Thumb and finger turn a laboratory stopcock by this part, often in gloves, and its direction tells the user whether the valve is open.

It joins the stopcock's key for good, on a round neck of borosilicate 3.3, 9.8 mm across. The neck's end is 29.3 mm above the passage's axis, which is our datum, and is centred on the turning axis. The key's bore runs horizontally, and the user must be able to read its direction.

Below lies the barrel's rim, 29.8 mm across, with its top 20.5 mm above the datum; fingers mustn't rub on it. Neighbouring adaptors limit the swing to a 45 mm circle, and nothing may stand more than 50 mm above the datum.

Breakaway torque is about 170 N mm. Washing in solvents, autoclave at 121 °C. Quantity: 600 a year.

A plain bar parallel to the bore does both jobs: it shows the direction of flow and gives the fingers a lever. It is borosilicate 3.3, to fuse with the neck, shaped from rod in the flame and annealed.

The bar is 37.5 mm long, inside the 45 mm swing. Pressed 13 mm either side of the axis, it needs 170 / 26 = 6.5 N from each finger. Its axis is 36 mm above the datum, so its underside clears the barrel's rim by about 11 mm.

It tapers from 9.6 mm to about 8 mm and ends round. The foot is 9.8 mm, wider than the bar, so a 12.8 mm bulb is gathered in the middle for the foot to grow out of, with a 1 mm radius between them. Twisting the solid foot gives only 16 × 170 / (π × 9.8³) = 0.9 MPa.

The part in FreeCAD (millimetres):

```python
"""Handle, with Z up and Y along the key's bore.

SEAM_Z and HANDLE_Z are heights above the passage's axis, but the solid's origin is where the bar's axis meets the turning axis, 36 mm higher.
"""

import math

import FreeCAD as App
import Part
from FreeCAD import Vector

NECK_D = 9.8
SEAM_Z = 29.3
HANDLE_Z, HANDLE_L = 36, 37.5
BAR_ROOT_D, BAR_TIP_D = 9.6, 7.6
BULB_D, BULB_R, BULB_SLOPE = 12.8, 10, 31


def handle_outside():
    root, tip, end, slope = BAR_ROOT_D / 2, BAR_TIP_D / 2, HANDLE_L / 2, math.radians(BULB_SLOPE)
    apex = BULB_D / 2 + BULB_R * (1 / math.cos(slope) - 1)
    foot = (apex - root) / math.tan(slope)
    return [(0, -end), (tip, -end, tip - 0.2), (root, -foot, 1), (apex, 0, BULB_R), (root, foot, 1), (tip, end, tip - 0.2), (0, end)]


def turned(profile):
    """A profile of (radius, y, corner radius) revolved about the Y axis."""
    points = [Vector(0, p[1], p[0]) for p in profile]
    edges = []
    last = points[0]
    for before, corner, after, p in zip(points, points[1:], points[2:], profile[1:]):
        radius = p[2]
        back = (before - corner).normalize()
        ahead = (after - corner).normalize()
        half = back.getAngle(ahead) / 2
        start = corner + back * (radius / math.tan(half))
        middle = corner + (back + ahead).normalize() * (radius / math.sin(half) - radius)
        end = corner + ahead * (radius / math.tan(half))
        edges.append(Part.LineSegment(last, start).toShape())
        edges.append(Part.Arc(start, middle, end).toShape())
        last = end
    edges.append(Part.LineSegment(last, points[-1]).toShape())
    edges.append(Part.LineSegment(points[-1], points[0]).toShape())
    return Part.Face(Part.Wire(edges)).revolve(Vector(0, 0, 0), Vector(0, 1, 0), 360)


handle = turned(handle_outside())
# the foot that is fused to the key's neck
neck = Part.Face(Part.Wire(Part.makeCircle(NECK_D / 2)))
foot = neck.extrude(Vector(0, 0, SEAM_Z - HANDLE_Z))
handle = handle.fuse(foot).removeSplitter()
handle = handle.makeFillet(1, [e for e in handle.Edges if isinstance(e.Curve, Part.BSplineCurve)])

result = handle
Part.show(result)
```
